- Lower bar of a folding road-warning triangle. It holds a reflector and carries two side bars and the stand.
- Datum: bar's middle, back face z = 0; x right, y up, z forward.
- Reflector: acrylic, round-ended, 426.4 × 32.4 × 3.5 mm, 12.6 mm holes at x = ±197. Its back must stay dry. A gate stub, 8 mm wide and 0.5 mm proud, may be on either long edge at x = 0.
- Side bars turn at x = ±197: right on a seat at z = 11.5, left at z = −6. Both axes rise 0.9° going away from the base. Rivet shoulders, 5.8 mm, end 3 mm below the seats on 9 mm washers.
- Folded, the right bar's lower edge needs a stop at x = −197, y = −18, z = 11.5 to 17.
- Two 2.5 mm steel plates at z = −0.5, with 4.2 mm holes at x = ±134 and ±158, y = ±11. Each pushes up 28 N.
- Rain; 200,000 a year.

One piece has to locate everything, so it is an injection-moulded ABS tray, 430 × 36 × 5.5 mm, with a 1.5 mm floor and rims. The reflector gets 0.3 mm of play. Weld ridges 0.3 mm high circle the rim and both pivot posts to keep its back dry, and 0.4 mm pockets inside both rims clear the gate stub whichever way round it lies.

A 12 mm boss reaches each side bar's seat. It is cored from the far side to 9.3 mm, which takes the washer and leaves the boss a wall of 1.0 to 1.4 mm. The bore has 1.5° of draft; with the axis leaning 0.9°, 0.6° remains along a straight pull, so the mould needs no slides.

Eight 4 mm pegs pass through the steel plates and are heat-staked into 7.5 mm heads, so the stand needs no screws. Low pads set the plates at z = −0.5. The stop for the right bar is a 16 mm wide post that reaches z = 19.5, past the bar's front face.

The part in CadQuery (millimetres):

```python
"""Base backing."""

from math import atan, degrees, pi, radians, sin, tan
import cadquery as cq

LEFT, RIGHT = -1, 1
SPAN = 394  # pivot to pivot
BAR_W, BAR_T = 36, 5.5
RIM, RIM_R = 1.5, 0.5
FLOOR, FLOOR_R, DRAFT = 1.5, 0.4, 1
PIVOT_HOLE = 6
BOSS_D = 12  # passes through the lens, bears the rivet's squeeze and is the pivot's friction face
COLLAR_H = 0.5
WELD_RIDGE = 0.3  # energy director, drawn unmelted: the weld lets the lens sink by as much
SWING = 60
HEIGHT = SPAN * sin(radians(SWING))
PIVOTS = [(-SPAN / 2, 0), (SPAN / 2, 0)]
GAP = 6  # to each folded side bar: the halves of a press stud, 5 high on the bars' tips, pass the base with 1 to spare
SINK_D, SINK_FLOOR, SINK_DRAFT = 9.3, 3, 1.5  # takes a pivot rivet's tail and washer
REST_W, REST_T, REST_L, REST_LAP = 16, 3, 19.5, 4.5  # stops the folded right bar
PAD = 0.5  # under each bracket
PEG_D, PEG_HEAD_D, PEG_HEAD_T, PEG_HEAD_R = 4, 7.5, 1.8, 1  # heat-staked over the bracket
LENS_PLAY = 0.3
LENS_W = BAR_W - 2 * (RIM + LENS_PLAY)
LENS_HOLE = BOSS_D + 2 * LENS_PLAY
SKIRT = 1.2
GATE_W = 8  # in the middle of one long edge
POCKET_W, POCKET_DEPTH, POCKET_R = GATE_W + 1, 0.4, 3  # inside each rim of a tray: clears the gate's vestige
LEG_T = 2.5
BRACKET_X = 126
EAR_R = 4
SHEET = LEG_T
PLATE_X, PLATE_W, PLATE_H = 20, 36, 34
PEGS = [(PLATE_X + x, y) for x in (-12, 12) for y in (-11, 11)]
SNAP_H = 6
RACE_D = 12.5
TOE = degrees(atan((GAP + (BAR_T - SNAP_H - COLLAR_H) / 2) / (HEIGHT + RACE_D / 2)))


def turned(profile):
    """A body of revolution about z, from (radius, z) corners."""
    return cq.Workplane("XZ").polyline(profile).close().revolve(360, (0, 0, 0), (0, 1, 0))


def rounded_rect(width, height, radius):
    return cq.Sketch().rect(width, height).vertices().fillet(radius)


def plain_tray():
    floor = cq.Workplane("XY", origin=(0, 0, FLOOR))
    pockets = (
        floor.placeSketch(rounded_rect(POCKET_W + 2 * POCKET_R, BAR_W - 2 * (RIM - POCKET_DEPTH), POCKET_R))
        .extrude(BAR_T, taper=-DRAFT)
        .faces("<Z").edges().fillet(FLOOR_R)
    )
    cavity = floor.slot2D(SPAN + BAR_W - 2 * RIM, BAR_W - 2 * RIM).extrude(BAR_T, taper=-DRAFT)
    bosses = floor.pushPoints(PIVOTS).circle(BOSS_D / 2).extrude(BAR_T - FLOOR, taper=DRAFT)
    tray = (
        cq.Workplane("XY")
        .slot2D(SPAN + BAR_W, BAR_W)
        .extrude(BAR_T, taper=DRAFT)
        .faces(">Z").edges().fillet(RIM_R)
        .cut(cavity)
        .union(bosses)
        .edges().filter(lambda e: abs(e.Center().z - FLOOR) < 0.001).fillet(FLOOR_R)
        .cut(pockets)
    )
    # Weld ridges circle the rim and both bosses, so that the reflector's back stays dry.
    seam_w = LENS_W - SKIRT
    seam = floor.slot2D(SPAN + seam_w, seam_w)
    tray = tray.union(
        cq.Workplane("YZ", origin=(-SPAN / 2, seam_w / 2, FLOOR)).polygon(4, 2 * WELD_RIDGE).sweep(seam)
    )
    ring = (LENS_HOLE + SKIRT) / 2
    ridge = turned([(ring - WELD_RIDGE, 0), (ring + WELD_RIDGE, 0), (ring, WELD_RIDGE)])
    for x, y in PIVOTS:
        tray = tray.union(ridge.translate((x, y, FLOOR)))
    return tray


def pivot_seat(side):
    """The face of the base's tall boss on which a side bar turns; z points into that bar."""
    return (
        cq.Location((side * SPAN / 2, 0, BAR_T / 2))
        * cq.Location((0, 0, 0), (0, 1, 0), 90 - side * 90)
        * cq.Location((0, 0, 0), (1, 0, 0), -TOE)
        * cq.Location((0, 0, BAR_T / 2 + GAP))
    )


def pivot_bore(side):
    slope, depth = tan(radians(SINK_DRAFT)), GAP + BAR_T + FLOOR
    bore = turned([
        (0, 0), (PIVOT_HOLE / 2, 0), (PIVOT_HOLE / 2 + SINK_FLOOR * slope, -SINK_FLOOR), (SINK_D / 2, -SINK_FLOOR),
        (SINK_D / 2 + (depth - SINK_FLOOR) * slope, -depth), (0, -depth)])
    return cq.Workplane(obj=bore.val().moved(pivot_seat(side)))


def peg(staked):
    """It stands on z = 0. As moulded it is as much longer as its head needs."""
    head = (
        cq.Workplane("XY", origin=(0, 0, SHEET))
        .circle(PEG_HEAD_D / 2)
        .extrude(PEG_HEAD_T)
        .faces(">Z").edges().fillet(PEG_HEAD_R)
    )
    extra = 0 if staked else head.val().Volume() / (pi * (PEG_D / 2) ** 2)
    body = cq.Workplane("XY").circle(PEG_D / 2).extrude(SHEET + extra, taper=DRAFT / 2)
    return body.union(head) if staked else body


staked = True

base = plain_tray()
for side, root in ((LEFT, 0), (RIGHT, FLOOR)):
    # The tall bosses: the left one stands to the rear, the right one to the front.
    boss = (
        cq.Workplane("XY", origin=(side * SPAN / 2, 0, root))
        .circle(BOSS_D / 2)
        .extrude(side * (BAR_T + GAP), taper=DRAFT)
    )
    above_seat = cq.Workplane(cq.Plane(pivot_seat(side))).circle(BOSS_D).extrude(BAR_T + GAP)
    pad = (
        cq.Workplane("XY", origin=(side * (BRACKET_X + PLATE_X), 0, 0))
        .placeSketch(rounded_rect(PLATE_W, PLATE_H, EAR_R))
        .extrude(-PAD)
    )
    base = base.union(boss).cut(above_seat).cut(pivot_bore(side)).union(pad)
    hanging_peg = peg(staked).rotate((0, 0, 0), (1, 0, 0), 180)
    for x, y in PEGS:
        base = base.union(hanging_peg.translate((side * (BRACKET_X + x), y, -PAD)))

# The right bar's rest laps on to the rim.
for height, length in ((REST_T + RIM - FLOOR_R, REST_LAP), (REST_T, REST_L)):
    base = base.union(
        cq.Workplane("XY", origin=(-SPAN / 2, -BAR_W / 2 - REST_T + height / 2, 0))
        .placeSketch(rounded_rect(REST_W, height, RIM_R))
        .extrude(length, taper=DRAFT)
    )

result = base
```
